A cable conduit runs inside a robot's hollow arm and is held near both ends of it. The threads for this lie where a screwdriver gets in through the arm's openings; the conduit must be held further inside.

From the midpoint between the threads, x into the arm, z off the wall:
- Wall: two M6 threads at y ±30, 10 mm deep.
- Plastic conduit support: foot 30 x 104 mm, two M6 screws at y ±44. Its underside belongs at x 75, z 46, and the conduit's axis lies 40 mm above that.
- The support is mounted on the bench. The wall screws go in afterwards, straight down along z.
- The conduit tugs with up to 200 N along the arm.

Two in each arm, 800 a year.

Foot and support lie 75 mm apart and 46 mm in height, so the bracket is a Z: foot, upright, shelf. The shelf points away from the foot, which leaves the wall screws open from above after the support is on.

It is laser-cut from 4 mm S355 and bent twice, then powder-coated. The foot runs from −11 to 22 mm, the shelf to 91 mm, and the width of 108 mm just covers the support's foot.

A tug of 200 N at the conduit's axis, 86 mm above the wall, bends the foot with 17.2 N m. Across its two 6.6 mm holes the section has 253 mm³, so 68 MPa.

Four millimetres of plate would hold only four turns of an M6 thread. The shelf therefore has self-clinching nuts on its underside, and the support is screwed down from above with no spanner behind.

The model, in OpenSCAD:

```openscad
// Stepped bracket.

$fn = 96;

CLEARANCE = 6.6;  // M6 screws
CLINCH = 8.7;  // hole of the M6 self-clinching nuts
PLATE = 4;
CONDUIT_SPAN = 44;  // holders of the large conduit
STEP_RUN = 75;  // stepped bracket inside the link arm
STEP_RISE = 46;
STEP_SCREWS = [[0, -30], [0, 30]];

STEP_START = -11;
STEP_WALL = 22;  // outer face of the upright
STEP_END = STEP_RUN + 16;
STEP_WIDTH = 108;
BEND_IN = PLATE;
BEND_OUT = 2 * PLATE;
eps = 0.5;

// Points of an arc round a centre, from one angle to another.
function arc(centre, r, start, end, n = $fn / 4) =
    [for (i = [0:n])
        let (a = start + (end - start) * i / n)
        centre + r * [cos(a), sin(a)]];

// The bent sheet, seen from the side (x, z).
module section() {
    low = [STEP_WALL - BEND_OUT, BEND_OUT];
    high = [STEP_WALL + BEND_IN, STEP_RISE - BEND_OUT];
    polygon(concat(
        [[STEP_START, 0]],
        arc(low, BEND_OUT, -90, 0),
        arc(high, BEND_IN, 180, 90),
        [[STEP_END, STEP_RISE - PLATE], [STEP_END, STEP_RISE]],
        arc(high, BEND_OUT, 90, 180),
        arc(low, BEND_IN, 0, -90),
        [[STEP_START, PLATE]]
    ));
}

// A hole through a level plate whose underside is at z = 0.
module punched(d) {
    translate([0, 0, -eps])
        cylinder(d = d, h = PLATE + 2 * eps);
}

difference() {
    rotate([90, 0, 0])
        linear_extrude(height = STEP_WIDTH, center = true)
            section();

    // foot
    for (p = STEP_SCREWS)
        translate([p[0], p[1], 0])
            punched(CLEARANCE);

    // holder
    for (s = [1, -1])
        translate([STEP_RUN, s * CONDUIT_SPAN, STEP_RISE - PLATE])
            punched(CLINCH);
}
```
